This hub joins a gearmotor to a drive wheel. Distances run outward along the axle from the gearbox's face.

- Motor shaft: 8 mm with a flat, 7 mm across it, 20 mm long. Its length may be off by 0.8 mm, which must neither shift the wheel nor strain the gearbox.
- A fixed plate ends at 6 mm.
- Wheel bearing: bore 17, width 7, from 18.3 to 25.3 mm; inner ring 19.9 mm across. It locates the hub both ways along the axle.
- The bearing's carrier leaves a space of 18.5 mm radius from 6 to 16 mm, open to a hex key from above. Further out, 23 mm across is free, and in the bearing only its bore.
- Wheel: hexagon socket 14 mm across flats, 8.7 mm deep, floor at 36.6 mm, held by an M4 screw from outside.

Peak torque is 4 N·m either way; the wheel carries 45 N. Two hubs a year, and the wheel must come off without disturbing the bearing.

Since the bearing fixes the hub's place, the shaft must be free to slide until it is gripped. A slit collar does that: the 15 mm bore leaves 2 mm beyond the shaft's end, and the clamp is tightened last.

The collar is 30 mm across and 8 mm long. An M4 screw at 2 N·m pulls 2.5 kN. With the hinge 7 mm behind the axis and the screw 7.5 mm in front, the shaft is squeezed with 5.2 kN, and 0.15 × 5.2 kN × 8 mm holds 6.2 N·m. A set screw on the flat keys it as well. A notch sinks the clamp screw's head, so it sweeps a radius of 17.8 mm inside the 18.5 allowed.

Next come a 19 mm shoulder, a press-fit journal for the bearing and a snap-ring groove. The end is a 13.9 mm hexagon, tapped M4.

6061-T6 bar is turned, then milled for slits and hexagon and cross-drilled in a jig.

CAD program (FreeCAD, mm):

```python
"""Wheel hub. A slit collar that clamps the motor's shaft, a journal for the wheel bearing, and a hexagon that drives the wheel.

z runs outward from the hub's inner end, which lies 7 mm from the gearbox's face.
"""

import math

import FreeCAD as App
import Part
from FreeCAD import Vector

RAIL = 25.4
M4 = 4
M4_HOLE = 4.5
HEX_FLATS = 14
HEX_L = 9
SHAFT_D = 8
SHAFT_L = 20
CROSS_L = 254
INNER_Y = CROSS_L / 2
OUTER_Y = INNER_Y + RAIL
PLATE_T = 6
BEARING_BORE = 17
BEARING_W = 7
RING_CHAMFER = 0.3
BEARING_PRESS = 0.01  # m5 on the hub and N7 in the block
BORE_GROOVE_W = 1.1
BORE_GROOVE_EDGE = 1.2
SHAFT_GROOVE_D = 16.4
SHAFT_GROOVE_W = 1.3
SHAFT_GROOVE_EDGE = 1
HUB_GAP = 1  # to the motor plate, and from the collar to the bearing block
HUB_COLLAR_D, HUB_COLLAR_L = 30, 8
HUB_SHOULDER_D, HUB_SHOULDER_Z = 19, HUB_COLLAR_L + HUB_GAP + BORE_GROOVE_EDGE + BORE_GROOVE_W
HUB_JOURNAL_D, HUB_GROOVE_Z = BEARING_BORE + BEARING_PRESS, HUB_SHOULDER_Z + BEARING_W
HUB_HEX_Z = HUB_GROOVE_Z + SHAFT_GROOVE_W + SHAFT_GROOVE_EDGE
HUB_FLATS, HUB_CORNER = HEX_FLATS - 0.1, 1
HUB_CHAMFER = 0.5
HUB_Y = OUTER_Y + PLATE_T + HUB_GAP
SHAFT_END_GAP = 2  # the shaft slides in the bore until it is clamped, so its length doesn't place the wheel
HUB_BORE_L = OUTER_Y + SHAFT_L + SHAFT_END_GAP - HUB_Y
HUB_DRILL, HUB_UNREAMED = SHAFT_D - 0.2, 0.3
JAW_SLIT, JAW_RELIEF, JAW_BACK = 2, 1, 10  # a flat behind the bore thins the jaw's hinge
CLAMP_X, CLAMP_SEAT, CLAMP_NOTCH_X, CLAMP_NOTCH_R = 7.5, 10, 1.5, 2  # the ear under the head is 9 thick
HUB_SET_Z, HUB_SET_ANGLE = HUB_COLLAR_L / 2, 120  # the set screw and the shaft's flat, from the slit

# half section of the collar, shoulder and journal
profile = [
    (0, 0),
    (HUB_COLLAR_D / 2 - HUB_CHAMFER, 0),
    (HUB_COLLAR_D / 2, HUB_CHAMFER),
    (HUB_COLLAR_D / 2, HUB_COLLAR_L - HUB_CHAMFER),
    (HUB_COLLAR_D / 2 - HUB_CHAMFER, HUB_COLLAR_L),
    (HUB_SHOULDER_D / 2, HUB_COLLAR_L),
    (HUB_SHOULDER_D / 2, HUB_SHOULDER_Z),
    (HUB_JOURNAL_D / 2, HUB_SHOULDER_Z),
    (HUB_JOURNAL_D / 2, HUB_GROOVE_Z),  # for the snap ring
    (SHAFT_GROOVE_D / 2, HUB_GROOVE_Z),
    (SHAFT_GROOVE_D / 2, HUB_GROOVE_Z + SHAFT_GROOVE_W),
    (HUB_JOURNAL_D / 2, HUB_GROOVE_Z + SHAFT_GROOVE_W),
    (HUB_JOURNAL_D / 2, HUB_HEX_Z - RING_CHAMFER),
    (HUB_JOURNAL_D / 2 - RING_CHAMFER, HUB_HEX_Z),
    (0, HUB_HEX_Z),
    (0, 0),
]
section = Part.Face(Part.makePolygon([Vector(r, 0, z) for r, z in profile]))
hub = section.revolve(Vector(0, 0, 0), Vector(0, 0, 1), 360)

hex_r = HUB_FLATS / 2 / math.cos(math.radians(30))
corners = [
    Vector(hex_r * math.cos(math.radians(60 * i)), hex_r * math.sin(math.radians(60 * i)), HUB_HEX_Z)
    for i in range(6)
]
hexagon = Part.Face(Part.makePolygon(corners + corners[:1])).extrude(Vector(0, 0, HEX_L))
hexagon = hexagon.makeFillet(HUB_CORNER, [e for e in hexagon.Edges if e.BoundBox.ZLength > HEX_L / 2])
hexagon = hexagon.makeChamfer(
    HUB_CHAMFER, [e for e in hexagon.Edges if e.CenterOfMass.z > HUB_HEX_Z + HEX_L - 0.01]
)
hub = hub.fuse(hexagon).removeSplitter()

sink_r = SHAFT_D / 2 + HUB_CHAMFER
hub = hub.cut(Part.makeCylinder(SHAFT_D / 2, HUB_BORE_L - HUB_UNREAMED))
hub = hub.cut(Part.makeCone(sink_r, 0, sink_r))
hub = hub.cut(Part.makeCylinder(HUB_DRILL / 2, HUB_BORE_L))
hub = hub.cut(Part.makeCylinder(M4 / 2, HUB_HEX_Z + HEX_L))  # tapped, for the wheel screw

hub = hub.cut(Part.makeBox(HUB_COLLAR_D, JAW_SLIT, HUB_COLLAR_L + JAW_RELIEF, Vector(0, -JAW_SLIT / 2, 0)))
hub = hub.cut(
    Part.makeBox(
        HUB_COLLAR_D + 1, HUB_COLLAR_D, JAW_RELIEF, Vector(-(HUB_COLLAR_D + 1) / 2, -HUB_COLLAR_D, HUB_COLLAR_L)
    )
)  # frees the jaw
hub = hub.cut(
    Part.makeBox(
        HUB_COLLAR_D, HUB_COLLAR_D, HUB_COLLAR_L, Vector(-JAW_BACK - HUB_COLLAR_D, -HUB_COLLAR_D / 2, 0)
    )
)

notch = Part.makeBox(HUB_COLLAR_D, HUB_COLLAR_D, HUB_COLLAR_L, Vector(CLAMP_NOTCH_X, CLAMP_SEAT, 0))
notch = notch.makeFillet(CLAMP_NOTCH_R, [e for e in notch.Edges if e.BoundBox.ZLength > HUB_COLLAR_L / 2])
hub = hub.cut(notch)  # seat of the clamp screw's head

clamp = Vector(CLAMP_X, 0, HUB_SET_Z)
hub = hub.cut(Part.makeCylinder(M4_HOLE / 2, CLAMP_SEAT, clamp, Vector(0, 1, 0)))
hub = hub.cut(Part.makeCylinder(M4 / 2, HUB_COLLAR_D, clamp, Vector(0, -1, 0)))  # tapped, for the clamp screw

set_dir = Vector(math.cos(math.radians(HUB_SET_ANGLE)), math.sin(math.radians(HUB_SET_ANGLE)), 0)
hub = hub.cut(
    Part.makeCylinder(M4 / 2, HUB_COLLAR_D, Vector(0, 0, HUB_SET_Z), set_dir)
)  # tapped, for the set screw on the flat

result = hub.removeSplitter()
Part.show(result)
```
